Three optical sensors and a lead junction must be set anywhere along the side of a 640 mm steel rail. Design what carries them and their leads. Heights are from the rail's underside, widths from its centreline.

- Rail side: flat at 42 mm, with a foot standing out to 43 mm up to height 12, which slopes back to 42 mm at height 13. M2.5 threads, 5.2 deep, at height 18, at 20, 220, 420 and 620 mm from one end.
- The sensors seat on a face 48.5 mm out. Each has two M3 screws 19 mm apart, at height 18, into a loose nut strip 27 x 6.2 x 3.04 mm.
- Sensors must slide past the fixing points.
- The end sensors' 3 mm leads run along below the sensors and must be kept off the bed.
- The carriage passes above height 31; its sensor flag hangs lower, 54 mm out.
- Dry, indoors; sensors weigh a few grams. 500 a year.

The same section is needed over the whole length, so it is an extrusion in 6063, sawn to 620 mm, drilled in a jig and anodised. It stops 10 mm short of each rail end.

The upper part is a T-slot, 6.5 mm thick from the rail's side to the sensors' face. The slot is 6.6 high and 3.5 deep behind a 3.6 mm mouth. The nut strips slide in it but cannot turn, and the M3 screws pass the mouth.

The fixing screws must not block the strips. They are M2.5 countersunk, and their heads lie 0.1 mm below the slot's floor, in a 2 mm wall. A 6 mm hole through the front lips lets each one in.

Below the slot the section steps out round the rail's foot and forms an open duct, about 4 mm deep and 11 high. A small upturned lip keeps the leads in. The duct's floor is 1 mm above the rail's underside, so the extrusion never rests on the bed.

The model, in CadQuery:

```python
"""Sensor rail."""

import cadquery as cq

METRIC = {2.5: (0.45, 2.9, 4.5, 2), 3: (0.5, 3.4, 5.5, 2.5), 4: (0.7, 4.5, 7, 3), 5: (0.8, 5.5, 8.5, 4), 6: (1, 6.6, 10, 5)}
SUNK_D = 5.6
SUNK_BELOW = 0.1
RAIL_L = 640
RAIL_W = 86
RAIL_FOOT_H, RAIL_UPPER_W = 12, 84  # the datum edges stand proud of the upper walls
SIDE_HOLES_X = range(20, RAIL_L, 200)
SIDE_HOLE_Z = 18
TRACK_T, TRACK_WALL, TRACK_LIP, TRACK_TOP, TRACK_MOUTH, TRACK_SLOT, TRACK_END = 6.5, 2, 1, 23, 3.6, 6.6, 10
DUCT_BOTTOM, ACCESS_D = 1, 6

TRACK_Y = RAIL_UPPER_W / 2 + TRACK_T


def track_profile():
    """A T-slot for the sensors above, a duct for their leads below."""
    back, foot, w = RAIL_UPPER_W / 2, RAIL_W / 2 + 0.2, TRACK_WALL
    ledge = RAIL_FOOT_H + 1.3
    length = RAIL_L - 2 * TRACK_END
    slot_depth = TRACK_T - w - TRACK_LIP
    return (
        cq.Workplane("YZ", origin=(TRACK_END, 0, 0))
        .polyline([
            (foot, DUCT_BOTTOM), (TRACK_Y + 1.5, DUCT_BOTTOM), (TRACK_Y + 1.5, DUCT_BOTTOM + 2.5), (TRACK_Y + 0.3, DUCT_BOTTOM + 2.5),
            (TRACK_Y + 0.3, DUCT_BOTTOM + 1.2), (foot + 1.2, DUCT_BOTTOM + 1.2), (foot + 1.2, ledge - 0.3), (TRACK_Y, ledge - 0.3),
            (TRACK_Y, TRACK_TOP), (back, TRACK_TOP), (back, ledge), (foot, ledge - 1.2),
        ])
        .close()
        .extrude(length)
        .moveTo(back + w + slot_depth / 2, SIDE_HOLE_Z)
        .rect(slot_depth, TRACK_SLOT)
        .cutBlind(length)
        .moveTo(TRACK_Y, SIDE_HOLE_Z)
        .rect(4 * TRACK_LIP, TRACK_MOUTH)
        .cutBlind(length)
        .edges("|X")
        .fillet(0.4)
    )


holes = [(SIDE_HOLE_Z, x) for x in SIDE_HOLES_X]

track = (
    track_profile()
    # screwdriver access through the lips
    .copyWorkplane(cq.Workplane("ZX", origin=(0, TRACK_Y, 0)))
    .pushPoints(holes)
    .hole(ACCESS_D, TRACK_LIP + 1)
    # countersunk screws in the floor of the slot
    .copyWorkplane(cq.Workplane("ZX", origin=(0, RAIL_UPPER_W / 2 + TRACK_WALL, 0)))
    .pushPoints(holes)
    .cskHole(METRIC[2.5][1], SUNK_D + 2 * SUNK_BELOW, 90)
)

result = track
```
